- First moving link of a hanging robot arm. It turns about the upright J1 axis and carries the shoulder joint J2.
- Datum: J1 axis and the J1 reducer's seat; the turret hangs below.
- J1 reducer: pilot 215 mm, eight M10 on 233. Its gear wheel, 196 mm across, reaches 46 mm down into the turret.
- J1 motor: 126 mm behind, face 70 mm down, looking down; pilot 110, four M8 on 145. Its pinion is 64 mm across and reaches 55 mm up from that face.
- A fixed 55 mm cable tube comes down the J1 axis. The gears run in grease.
- J2 axis: level, 160 mm forward, 248 mm down. Reducer on one side, with its seat 5 mm beyond the J1 axis, pilot 190, twelve M8 on 206; motor on the other, with its face 50 mm from the reducer's, pilot 110, four M8 on 145.
- J1 stop: an M16 screw in the level of the J1 seat, head up, 167 mm forward and 30 mm toward the J2 motor.
- Cable bracket: two M6, 186 mm forward, 30 and 52 mm down, on the cheek's face toward the J2 reducer. Clamp for the welding wire's conduit: two M5, 22 mm apart, on the cheek's rear, 166 mm down and 90 mm toward the J2 motor.
- Peak torque: 2,100 N m at J1, 1,960 at J2.
- 30 a year.

Two gearboxes and two motors meet here at right angles, round a closed gear room. That is a casting. At 30 a year it is sand-cast with four cores.

I choose iron. The part hangs close to the J1 axis and no joint has to lift it, so weight matters less than stiffness under the shoulder.

The upper body is a drum of 294 mm. It leaves about 25 mm of metal outside the J1 screws, but only 11 mm at the one beside the cored pocket in the cheek's root. The gear room is 206 mm, 5 mm clear of the wheel all round, and the pinion's room is 72 mm. A lip seal in the floor of the gear room runs on the cable tube.

The cored roof over the pinion's end is 4 mm clear of it. With 1 mm the pinion could rub, as a sand casting can be out by more; 4 mm still leaves 11 mm of iron under the J1 seat. Two of the J1 motor's four screw holes come through the floor of the gear room, which is 19 mm thick where they are drilled 22 mm deep. I have their screws set in thread sealant, or grease gets out; it must be renewed whenever the motor has been off.

A cheek of 120 mm radius carries J2, with 17 mm beyond its screw circle. Each M8 takes 1,960 / 0.103 / 12 = 1.6 kN. The pilots of J2's reducer and motor are bored from the same side, so they share one axis.

The cheek is hollowed from both sides, and all outer walls have draft.

The part in build123d (millimetres):

```python
"""Turret. y runs up the J1 axis, and the J1 reducer's seat is at y = -192; x runs forward, and z along J2 from its reducer to its motor."""

import math
from collections import namedtuple
from functools import cache
from build123d import *

PITCH = {3: 0.5, 4: 0.7, 5: 0.8, 6: 1, 8: 1.25, 10: 1.5, 12: 1.75, 16: 2, 18: 1, 20: 2.5}
LEAD_IN = 0.5
DRAFT, TALL_DRAFT = 2, 1.1
STOCK = 3
Gear = namedtuple("Gear", "module teeth width bore hub length")
Motor = namedtuple("Motor", "frame pilot circle screw flange shaft reach stator brake encoder")
MOTOR_130 = Motor(130, 110, 145, 8, 12, 22, 55, 110, 35, 30)
SHAFT_SHOULDER = 4
Reducer = namedtuple("Reducer", "outer pilot length front back circle screw count output out_circle out_screw out_count shaft bore tail plain", defaults=[0])
CYCLO_J1 = Reducer(250, 215, 80, 47, 67, 233, 10, 8, 176, 140, 12, 6, 72, 60, 33)
CYCLO_J2 = Reducer(222, 190, 70, 23, 44, 206, 8, 12, 160, 128, 10, 8, 40, 22, 8)
J1_WHEEL, J1_PINION = Gear(2, 96, 18, 72, 96, 30), Gear(2, 30, 20, 22, 46, MOTOR_130.reach - SHAFT_SHOULDER)  # the pinion stands on the shaft's shoulder
J1_GAP = J1_WHEEL.module * (J1_WHEEL.teeth + J1_PINION.teeth) / 2
SHOULDER_OUT = 160
SHOULDER_DOWN = 440
ZERO_HOLE = (4, 9)  # one on each side of every joint: at the joint's zero, gauge pins in the two lie against one straightedge
J1_DOG = (167, 30)
Lead = namedtuple("Lead", "diameter x z")
CONDUIT = Lead(10, 0, 19)
Clamp = namedtuple("Clamp", "width height middle holes leads")
CONDUIT_CLAMP = Clamp(36, 52, 42, [(-11, 0), (11, 0)], {CONDUIT: (0, 0)})
Bracket = namedtuple("Bracket", "x y z turn reach foot")  # its heel on the link, the way that its clamp faces, and from the heel to the clamp and to the foot's screws
TURRET_BRACKET = Bracket(160, -244, 0, 180, 180, 26)
LOOM_BRACKET_HOLES = (0, 22)
CONDUIT_CLAMP_AT, CONDUIT_DIP = (-358, 90), 25  # on the heel of the turret's cheek, y and z; the conduit leaves it this far below level
BASE_DECK = 125
TUBE_D = 55
SEAL = (72, 8)
TURRET_R, TURRET_FACE, TURRET_DECK, J1_MOTOR_FACE, GEAR_ROOF = 147, BASE_DECK + CYCLO_J1.back, 257, 262, 243
CHEEK_R, CHEEK_W, J2_FACE, J2_MOTOR_FACE = 120, 115, 5, 55
CHEEK_SCOOP, ZERO_PAD_Y = (60, 28, 13, 122, -256), -SHOULDER_DOWN - CHEEK_R - 8
CHEEK_POCKET = (128, 46, 18, 128, -289)  # cored; a wall of 6 stands between it and the J2 reducer face
Seat = namedtuple("Seat", "name kind plane size height cored", defaults=[0])  # a machined face, pocket, fit or ledge: its floor, diameter or (length, width, corner), depth, and cast hole


def up(z, x=0, y=0):
    """A face that looks toward +z."""
    return Plane((x, y, z), x_dir=(1, 0, 0), z_dir=(0, 0, 1))


def down(z, x=0, y=0):
    """A face that looks toward -z."""
    return Plane((x, y, z), x_dir=(1, 0, 0), z_dir=(0, 0, -1))


def flank(y, x=0, z=0, way=1):
    """A face that looks toward +y, or -y."""
    return Plane((x, y, z), x_dir=(1, 0, 0), z_dir=(0, way, 0))


def circle_of(diameter, count, start=None):
    """A bolt circle; it straddles +x unless a start angle is given."""
    turns = [math.radians((180 / count if start is None else start) + 360 * k / count) for k in range(count)]
    return [(diameter / 2 * math.cos(a), diameter / 2 * math.sin(a)) for a in turns]


def rod(diameter, z0, z1, plane=Plane.XY):
    return Solid.make_cylinder(diameter / 2, z1 - z0, plane.offset(z0))


def brick(x0, x1, y0, y1, z0, z1):
    return Solid.make_box(x1 - x0, y1 - y0, z1 - z0, Plane((x0, y0, z0)))


def turned(profile):
    """A solid of revolution about z, from (radius, z) corners."""
    return Solid.revolve(Face(Wire.make_polygon([(r, 0, z) for r, z in profile])), 360, Axis.Z)


def boss(diameter, root, tip, x=0, y=0):
    """A drafted round along z that has this diameter at its tip."""
    wide = diameter / 2 + abs(tip - root) * math.tan(math.radians(DRAFT))
    return Pos(x, y) * turned([(0, root), (wide, root), (diameter / 2, tip), (0, tip)])


def wedge(x0, x1, y0, y1, mid=0, draft=DRAFT, reach=200):
    """A box whose sides lean in from the parting both ways: what it trims has draft."""
    lean = reach * math.tan(math.radians(draft))
    rims = [[(x0 + e, y0 + e, z), (x1 - e, y0 + e, z), (x1 - e, y1 - e, z), (x0 + e, y1 - e, z)] for e, z in ((lean, mid - reach), (0, mid), (lean, mid + reach))]
    sides = [[a[k - 1], a[k], b[k], b[k - 1]] for a, b in zip(rims, rims[1:]) for k in range(4)]
    return Solid(Shell([Face(Wire.make_polygon(points)) for points in (rims[0], rims[2], *sides)]))


def panel(length, width, corner, x=0, y=0):
    with BuildSketch() as sketch:
        with Locations((x, y)):
            RectangleRounded(length, width, corner)
    return sketch.sketch


def drafted(outline, mid, low, high, round_low=0, round_high=0):
    """An outline drawn out both ways from the parting, with draft and rounded edges."""
    with BuildPart() as part:
        for end in (low, high):
            if end != mid:
                half = Solid.extrude(Pos(0, 0, mid) * outline.face(), (0, 0, end - mid))
                add(half.draft(half.faces().sort_by(Axis.Z)[1:-1], up(mid) if end > mid else down(mid), DRAFT))
        for radius, which in ((round_low, 0), (round_high, -1)):
            if radius:
                fillet(part.faces().sort_by(Axis.Z)[which].edges(), radius)
    return part.part


def tangent(point, centre, radius, side):
    """Where a line from the point touches the circle."""
    dx, dy = point[0] - centre[0], point[1] - centre[1]
    turn = math.atan2(dy, dx) + side * math.acos(radius / math.hypot(dx, dy))
    return centre[0] + radius * math.cos(turn), centre[1] + radius * math.sin(turn)


def remove(*shapes):
    add(list(shapes), mode=Mode.SUBTRACT)


def drill(plane, spots, diameter, depth):
    remove(*[plane * Pos(x, y) * rod(diameter, -depth, 0) for x, y in spots])


def blind(plane, spots, diameter, depth, core, run_out):
    point = core / 2 * math.tan(math.radians(31))
    hole = turned([(0, 0.2), (diameter / 2, 0.2), (diameter / 2, -depth), (core / 2, -depth), (core / 2, -depth - run_out), (0, -depth - run_out - point)])
    remove(*[plane * Pos(x, y) * hole for x, y in spots])


def tap(plane, spots, screw, depth):
    """Blind threads, drilled three pitches deeper."""
    blind(plane, spots, screw, depth, round(screw - PITCH[screw], 1), 3 * PITCH[screw])


def ream(plane, spots, diameter, depth):
    """Blind dowel holes, H7."""
    blind(plane, spots, diameter, depth, diameter - 0.2, 0.6)


def zero_holes(*planes):
    for plane in planes:
        ream(plane, [(0, 0)], *ZERO_HOLE)


def machine(seats):
    for seat in seats:
        if seat.kind == "fit":
            r, h = seat.size / 2, seat.height
            remove(seat.plane * turned([(0, 0), (r, 0), (r, h - LEAD_IN), (r + LEAD_IN, h), (0, h)]))
        elif seat.kind == "ledge":
            remove(seat.plane * brick(-seat.size[0] / 2, seat.size[0] / 2, 0, seat.size[1], 0, seat.height))
        elif isinstance(seat.size, tuple):
            extrude(seat.plane * panel(*seat.size), seat.height, mode=Mode.SUBTRACT)
        else:
            remove(rod(seat.size, 0, seat.height, seat.plane))


def moved(spots, at, turn=0):
    return [tuple(Vector(*at) + Vector(*spot).rotate(Axis.Z, turn))[:2] for spot in spots]


def motor_holes(motor):
    return circle_of(motor.circle, 4)


def case_holes(reducer):
    return circle_of(reducer.circle, reducer.count)


def bracket_holes(bracket):
    """The foot's screws, in the link's frame."""
    return moved([(-bracket.foot, -y) for y in LOOM_BRACKET_HOLES], bracket[:2], bracket.turn)


def tap_for(bracket):
    for x, y in bracket_holes(bracket):
        tap(down(bracket.z, x, y), [(0, 0)], 6, 12)


SHOULDER = (SHOULDER_OUT, -SHOULDER_DOWN)
GEAR_ROOM, PINION_ROOM, ROOT_POCKET = 206, 72, flank(0, 138, 76)
J1_MOTOR_PLANE = flank(-J1_MOTOR_FACE, -J1_GAP, way=-1)
J1_NIPPLE, J2_NIPPLE = up(TURRET_R + 5, -4, -224), up(J2_MOTOR_FACE, SHOULDER_OUT, -SHOULDER_DOWN - 78)
J1_OUTLET, J2_OUTLET = flank(2 - TURRET_DECK, 0, -80, way=-1), up(J2_MOTOR_FACE, SHOULDER_OUT, 78 - SHOULDER_DOWN)  # plugged; opened for greasing
HEEL_SLOPE = math.tan(math.radians(DRAFT))
HEEL_PLANE = Plane((SHOULDER_OUT - CHEEK_R + CONDUIT_CLAMP_AT[1] * HEEL_SLOPE, *CONDUIT_CLAMP_AT), x_dir=(0, -1, 0), z_dir=(-1, 0, HEEL_SLOPE))
CONDUIT_SEAT = Plane(HEEL_PLANE.location * Rot(0, 0, -CONDUIT_DIP))
TURRET_SEATS = [
    Seat("J2 reducer face", "pocket", down(J2_FACE, *SHOULDER), 2 * CHEEK_R + 4, J2_FACE, CYCLO_J2.pilot - 10),
    Seat("pilot of the J2 reducer", "fit", down(J2_FACE + 27, *SHOULDER), CYCLO_J2.pilot, 27, MOTOR_130.pilot - 10),
    Seat("pilot of the J2 motor", "fit", down(J2_MOTOR_FACE + 4, *SHOULDER), MOTOR_130.pilot, J2_MOTOR_FACE + 4 - J2_FACE - 27, MOTOR_130.pilot - 10),
    Seat("J2 motor face", "pocket", up(J2_MOTOR_FACE, *SHOULDER), 180, STOCK, MOTOR_130.pilot),
    Seat("J1 reducer face", "face", flank(-TURRET_FACE, -13), (420, 302, 10), 6),
    Seat("pilot of the J1 reducer", "fit", flank(-TURRET_FACE - 14), CYCLO_J1.pilot, 14, GEAR_ROOM),
    Seat("seat of the lip seal", "fit", flank(-GEAR_ROOF - SEAL[1]), SEAL[0], SEAL[1]),
    Seat("way of the cable tube", "pocket", flank(-TURRET_DECK - 12), TUBE_D + 4, TURRET_DECK + 12 - GEAR_ROOF - SEAL[1]),
    Seat("J1 motor face", "pocket", J1_MOTOR_PLANE, (136, 136, 12), 6),
    Seat("pilot of the J1 motor", "fit", J1_MOTOR_PLANE.offset(-6), MOTOR_130.pilot, 6, PINION_ROOM),
]


def cheek_outline(inset, root):
    radius = CHEEK_R - inset
    heel, toe = (SHOULDER_OUT - radius, root), (191 - inset - (TURRET_FACE + root) * 0.36, root)
    with BuildSketch() as sketch:
        with BuildLine():
            touch = tangent(toe, SHOULDER, radius, -1)
            Polyline((heel[0], -SHOULDER_DOWN), heel, toe, touch)
            ThreePointArc(touch, (SHOULDER_OUT, -SHOULDER_DOWN - radius), (heel[0], -SHOULDER_DOWN))
        make_face()
        fillet(sketch.vertices().group_by(Axis.Y)[-1], 18)
    return sketch.sketch


def drum(radius, x, deck, edge):
    """A round about the J1 direction, from the reducer face to the deck."""
    with BuildPart() as part:
        add(rod(2 * radius, -deck - 1, -TURRET_FACE + 10, flank(0, x)))
        fillet(part.edges().filter_by(GeomType.CIRCLE).sort_by(Axis.Y)[0], edge)
        add(wedge(-400, 400, -deck, -TURRET_FACE + 5.8, draft=TALL_DRAFT), mode=Mode.INTERSECT)
    return part.part


@cache
def turret_skin():
    with BuildPart() as part:
        add(drafted(cheek_outline(0, 5.5 - TURRET_FACE), 0, 0, CHEEK_W, 0, 9))
        add(drum(TURRET_R, 0, TURRET_DECK, 22))
        add(drum(93, -J1_GAP, J1_MOTOR_FACE + 5, 6))
        add(drafted(panel(70, 50, 14, -4, -222), 100, 100, J1_NIPPLE.origin.Z, 0, 4))
        add(drafted(panel(36, 24, 6, SHOULDER_OUT, ZERO_PAD_Y + 12), 0, 0, 40, 0, 4))
        remove(drafted(panel(*CHEEK_SCOOP), CHEEK_W + 1, CHEEK_W - 4, CHEEK_W + 1, 3))
        remove(drafted(cheek_outline(19, -290), CHEEK_W + 1, J2_MOTOR_FACE + STOCK, CHEEK_W + 1, 7))
        remove(boss(MOTOR_130.pilot - 10, J2_MOTOR_FACE + 4, J2_FACE + 24, *SHOULDER))
    return part.part


@cache
def turret_room():
    """The cores, with their prints."""
    with BuildPart() as part:
        add([rod(GEAR_ROOM, -GEAR_ROOF, 0, flank(0)), rod(56, -258, 0, ROOT_POCKET)])
        fillet(part.edges().filter_by(GeomType.CIRCLE), 5)
        add(rod(PINION_ROOM, -MOTOR_130.reach - 4, 60, J1_MOTOR_PLANE))  # the cored roof is 4 clear of the pinion's end
        add(wedge(-400, 400, -J1_MOTOR_FACE - 45, -TURRET_FACE + 60), mode=Mode.INTERSECT)
        add(drafted(Pos(*SHOULDER) * disc(CYCLO_J2.pilot - 8), 0, -35, J2_FACE + 24))
        add(drafted(panel(*CHEEK_POCKET), 0, -35, 42, 0, 8))
    return part.part


def disc(diameter):
    return Face(Wire.make_circle(diameter / 2))


with BuildPart() as part:
    add(turret_skin())
    remove(turret_room())
    machine(TURRET_SEATS)
    tap(flank(-TURRET_FACE), case_holes(CYCLO_J1), CYCLO_J1.screw, 18)
    tap(J1_MOTOR_PLANE, motor_holes(MOTOR_130), MOTOR_130.screw, 16)  # two come through into the gear room: their screws are set in thread sealant
    tap(down(J2_FACE, *SHOULDER), case_holes(CYCLO_J2), CYCLO_J2.screw, 17)
    tap(up(J2_MOTOR_FACE, *SHOULDER), motor_holes(MOTOR_130), MOTOR_130.screw, 15)
    drill(J2_NIPPLE, [(0, 0)], 6, 24)
    drill(J2_OUTLET, [(0, 0)], 6, 24)
    drill(J1_OUTLET.offset(2), [(0, 0)], 6, 15)
    drill(J1_NIPPLE, [(0, 0)], 6, 10)
    drill(J1_NIPPLE, [(0, 0)], 5, 62)
    tap(flank(-TURRET_FACE, *J1_DOG), [(0, 0)], 16, 27)
    tap_for(TURRET_BRACKET)
    tap(CONDUIT_SEAT, CONDUIT_CLAMP.holes, 5, 10)
    zero_holes(up(J1_NIPPLE.origin.Z, 0, -207), flank(ZERO_PAD_Y, SHOULDER_OUT, 20, way=-1))

result = part.part
```
